Design the body that the hand wraps round on a twelve-channel pipette. Heights are from its foot, on the plunger axis; the counter faces forward.

- **Foot:** a 13.6 mm chassis barrel with four diagonal keyways, 3.5 mm wide and 3 mm high, comes down flush. A steel coupling screws up into the barrel with an M11 thread, and its 15 mm flange tightens from below. On the left and right, ejector legs 6 mm wide slide through at 8.4 to 9.7 mm radius. Their 16 mm spring seats inside.
- **Works:** 21.4 mm wide at 89 mm up, lowered in from above.
- **Front:** a cover with short, stiff hooks snaps on over figures and a switch, 30 to 71 mm up. The switch slides up 2 mm. Its two detents, 1.4 mm round, sit 5.2 mm to either side of the middle, 53 mm up when it is down.
- **Back:** a soft grip is moulded on.
- **Lever pin:** 2 × 16 mm, loose, crosswise, 11.5 mm behind the axis at 101 mm.

Loading tips takes 94 N. Steam at 121 °C and ethanol must not harm it. 10,000 a year.

The foot decides most of this part. PP stands steam and ethanol but creeps when it is clamped hot. The 3 mm floor therefore has four inward keys that reach into the chassis's keyways, and the barrel passes between them. The steel flange tightens on the barrel, while the floor is only shut in. For this the keys are 2.8 mm high, 0.2 mm lower than the keyways. Keys of the full 3 mm could be clamped after all: moulding can add 0.1 mm to the keys and take 0.05 mm off the keyways, and steam adds some 0.04 mm to the keys, together 0.19 mm. The ejector legs' spring holds the floor down on the flange; a press on the plunger can take up the 0.2 mm of play.

The ejector legs get slots 6.5 mm wide, with about 0.25 mm of play all round.

PP also suits the snap-on cover. Its hooks are too short to bend, so the handle gives instead. The front window is 11 × 42 mm, and a 1 mm slot beyond each end leaves a 1.3 mm bridge that can spring.

It is injection moulded, split on the middle plane round one long core. A slide from the front forms the window, its slots and the notches for the switch. The room widens from 20.2 mm at the floor to 22.4 mm at 93 mm up, so that the core draws. Near the top its walls pass the loose lever pin's ends by under 1 mm, which keeps the pin in. Behind the grip the wall thins to 1.3 mm.

CAD program (build123d, mm):

```python
"""Handle."""

from functools import cache
from math import cos, pi, sin
from build123d import *

DRAFT = 0.6
CUT, KEEP = Mode.SUBTRACT, Mode.INTERSECT
SWITCH_TRAVEL = 2
HANDLE_ROWS = [  # back (x, z), front (x, z), half width; the rows fan out into the hook
    ((-14.6, 0), (14.2, 0), 13.2), ((-15.4, 9), (16.3, 9), 13.4), ((-14.7, 20), (19, 20), 13.4), ((-15, 32), (21.3, 32), 13.5),
    ((-15.4, 45), (22.4, 45), 13.6), ((-15.4, 58), (22.8, 58), 13.7), ((-14.8, 70), (22.9, 70), 13.7), ((-14.1, 80), (23, 82), 13.7),
    ((-14.2, 86), (22.8, 93), 13.7), ((-15.2, 90), (18, 104), 13.6), ((-16.8, 92.7), (7, 110), 13.3), ((-19, 94.6), (-7, 110), 12),
    ((-22, 95.8), (-18.5, 106.8), 10.5), ((-26, 96.3), (-27, 103.6), 9.3), ((-30, 95.6), (-33, 99.2), 8.3),
    ((-33, 93), (-36.3, 94.3), 7), ((-34.3, 90.3), (-37, 90.8), 5), ((-35.2, 89.2), (-36.4, 89.3), 2.5)]
FULLNESS = 2.2
ROOM_ROWS = [  # height, back, front, half width
    (3, 10.1, 12.4, 10.1), (20, 10.3, 16.5, 10.3), (32, 10.45, 18.75, 10.45), (45, 10.6, 19.7, 10.6), (86, 11.05, 20.7, 11.05),
    (93, 13, 20.9, 11.2), (97.5, 16, 21, 11.3), (102, 18.8, 21.1, 11.4), (114, 19, 21.3, 11.6)]
RIM = [(-20, 107.4), (-10.5, 101.9), (-3.5, 96.2), (1, 92.8)]
RIM_END = (24, 87.3)
GRIP_TOP = [(-2.4, 81), (-4.4, 88.5), (-11.5, 96.3), (-22.5, 101.8), (-33, 99.8), (-40, 96)]
GRIP_FOOT = [(-17, 5.8), (-8.5, 7.3), (-4.2, 9.8), (-3, 15)]
COVER_EDGE = [(24, 75.4), (18.5, 74.5), (16.4, 70), (15.2, 50), (16.2, 31), (18, 27), (22, 26)]
COVER_T = 1.6
WINDOW_Z, WINDOW_H, WINDOW_W, BRIDGE, BRIDGE_SLOT = 50.5, 42, 11, 1.3, 1
GILL_PITCH, GILL_SLANT, GILL_FULLNESS = 2.7, 12, (2.15, 2.05)
HANDLE_FLOOR, PAD_R = ROOM_ROWS[0][0], 10.2
LEG_W = 6
COUPLING_D = 11
BARREL_D, KEY_W, KEY_H = 13.6, 3.5, 2.8  # the chassis's keyways are 3 high
DETENT_AT = (5.2, 53)
DETENT_R = 0.7


def turned(*points, mode=Mode.ADD):
    """Revolves an outline of (radius, height) about z."""
    with BuildSketch(Plane.XZ) as outline:
        Polygon(*points, align=None)
    return revolve(outline.sketch, Axis.Z, mode=mode)


def oval(plane, back, front, half, fullness=(2, 2.5)):
    """An egg-shaped section about the plane's origin; fullness 2 is an ellipse."""
    points = []
    for k in range(24):
        c, s = cos(k * pi / 12), sin(k * pi / 12)
        reach, n = (front, fullness[1]) if c < 0 else (back, fullness[0])
        r = (abs(c) ** n + abs(s) ** n) ** (-1 / n)
        points.append(plane.from_local_coords((-reach * r * c, -half * r * s)))
    return Face(Wire(Edge.make_spline(points, periodic=True, parameters=list(range(25)))))


def flowing(rows, fullness, inset=0):
    """A smooth body through sections that each span two points of the side outline."""
    sections = []
    for (x0, z0), (x1, z1), half in rows:
        span = Vector(x1 - x0, 0, z1 - z0)
        plane = Plane(Vector(x0, 0, z0) + span / 2, span, span.cross(Vector(0, 1, 0)))
        reach = span.length / 2 - inset
        sections.append(oval(plane, reach, reach, half - inset, (fullness, fullness)).outer_wire())
    return Solid.make_loft(sections)


@cache
def handle_form():
    with BuildPart() as p:
        add(flowing(HANDLE_ROWS, FULLNESS))
        turned((PAD_R, -1), (PAD_R, 0), (13, 0.15), (17, 2), (17, -1), mode=CUT)
    return p.part


@cache
def handle_room(grow=0):
    return Solid.make_loft([oval(Plane.XY.offset(z - grow / 2), back + grow, front + grow, half + grow).outer_wire() for z, back, front, half in ROOM_ROWS], ruled=True)


@cache
def over_rim():
    with BuildPart() as p:
        with BuildSketch(Plane.XZ):
            with BuildLine():
                Spline(*RIM)
                Polyline(RIM[-1], RIM_END, (RIM_END[0] + 3, 140), (RIM[0][0] - 2, 140), RIM[0])
            make_face()
        extrude(amount=16, both=True)
    return p.part


@cache
def grip_zone():
    with BuildSketch(Plane.XZ) as outline:
        with BuildLine():
            Spline(*GRIP_FOOT, tangents=[(1, 0.12), (0, 1)])
            Line(GRIP_FOOT[-1], GRIP_TOP[0])
            Spline(*GRIP_TOP, tangents=[(0, 1), (-1, -0.6)])
            Polyline(GRIP_TOP[-1], (GRIP_TOP[-1][0], GRIP_FOOT[0][1]), GRIP_FOOT[0])
        make_face()
    middle = outline.sketch.face()
    drafted = middle.scale(1.006, about=middle.center())
    with BuildPart() as p:
        loft([Pos(Y=-16) * drafted, middle, Pos(Y=16) * drafted], ruled=True)
        add(handle_room(1.3), mode=CUT)
    return p.part


@cache
def cover_outline(play=0):
    with BuildPart() as p:
        with BuildSketch(Plane.XZ.shift_origin((-play, 0, 0))):
            with BuildLine():
                Spline(*COVER_EDGE[:3], tangents=[(-1, -0.05), (-0.12, -1)])
                ThreePointArc(*COVER_EDGE[2:5])
                Spline(*COVER_EDGE[4:], tangents=[(0.11, -1), (1, -0.1)])
                Polyline(COVER_EDGE[-1], (45, COVER_EDGE[-1][1] - 2), (45, COVER_EDGE[0][1] + 2), COVER_EDGE[0])
            make_face()
        extrude(amount=30, both=True)
    return p.part


@cache
def under_cover(depth=COVER_T):
    return flowing(HANDLE_ROWS[:9], FULLNESS, depth)


def gill(x, z, reach, half, side, height):
    """A slanted saw-tooth groove round the handle's front (side 1) or back, which fades out on the flanks."""
    with BuildPart() as p:
        with BuildSketch(Plane((x, 0, z)).rotated((0, -GILL_SLANT, 0))):
            with Locations((side * 13, 0)):
                Rectangle(24, 36)
            add(oval(Plane.XY, reach, reach, half, GILL_FULLNESS), mode=CUT)
        extrude(amount=height, dir=(-side * 0.22, 0, 1))
    return p.part


def foot_keys(play=0):
    """The handle's floor has four keys. The chassis reaches through between them, so that the coupling tightens on it alone."""
    with BuildSketch() as s:
        with PolarLocations(BARREL_D / 2, 4, 45):
            Rectangle(4, KEY_W - 2 * play)
    return s.sketch


@cache
def window():
    with BuildPart() as p:
        with BuildSketch(Plane.YZ.offset(15)):
            with Locations((0, WINDOW_Z)):
                RectangleRounded(WINDOW_W, WINDOW_H, 0.5)
                with GridLocations(0, WINDOW_H + 2 * BRIDGE + BRIDGE_SLOT, 1, 2):  # leave two bridges that yield to the cover's hooks
                    SlotOverall(WINDOW_W, BRIDGE_SLOT)
        extrude(amount=30, taper=-DRAFT)
        with BuildSketch(Plane.YZ.offset(15)):  # notches for the switch's detents
            with Locations((0, DETENT_AT[1] + SWITCH_TRAVEL / 2)):
                with GridLocations(2 * DETENT_AT[0], SWITCH_TRAVEL, 2, 2):
                    Circle(DETENT_R)
        extrude(amount=15, taper=-DRAFT)
    return p.part


@cache
def handle_body():
    with BuildPart() as p:
        add(handle_form())
        add([over_rim(), grip_zone(), cover_outline(0.1) - under_cover()], mode=CUT)
        add([gill(4.3, 72.6 + k * GILL_PITCH, 19.1, 13.85, 1, 2.3) for k in range(3)], mode=CUT)
        add([gill(-0.15, 4.2 + k * 1.5, 15.1 + 0.2 * k, 13.45, -1, 1.3) for k in range(3)], mode=CUT)
    return p.part


@cache
def handle_hollow():
    with BuildPart() as p:
        add(handle_room())
        with BuildSketch():  # ways for the ejector frame's legs, the chassis and the coupling
            Circle(9.95)
            Circle(8.1, mode=CUT)
            Rectangle(LEG_W + 0.5, 30, mode=KEEP)
            Circle(BARREL_D / 2 + 0.1)
            add(foot_keys(0.1), mode=CUT)
            Circle(COUPLING_D / 2 + 0.15)
        extrude(amount=HANDLE_FLOOR + 1)
        with BuildSketch(Plane.XY.offset(KEY_H)):  # keeps the keys' tops clear of the chassis
            Circle(BARREL_D / 2 + 0.1)
        extrude(amount=1)
    return p.part


with BuildPart() as p:
    add(handle_body())
    add(handle_hollow(), mode=CUT)
    add(window(), mode=CUT)

result = p.part
```
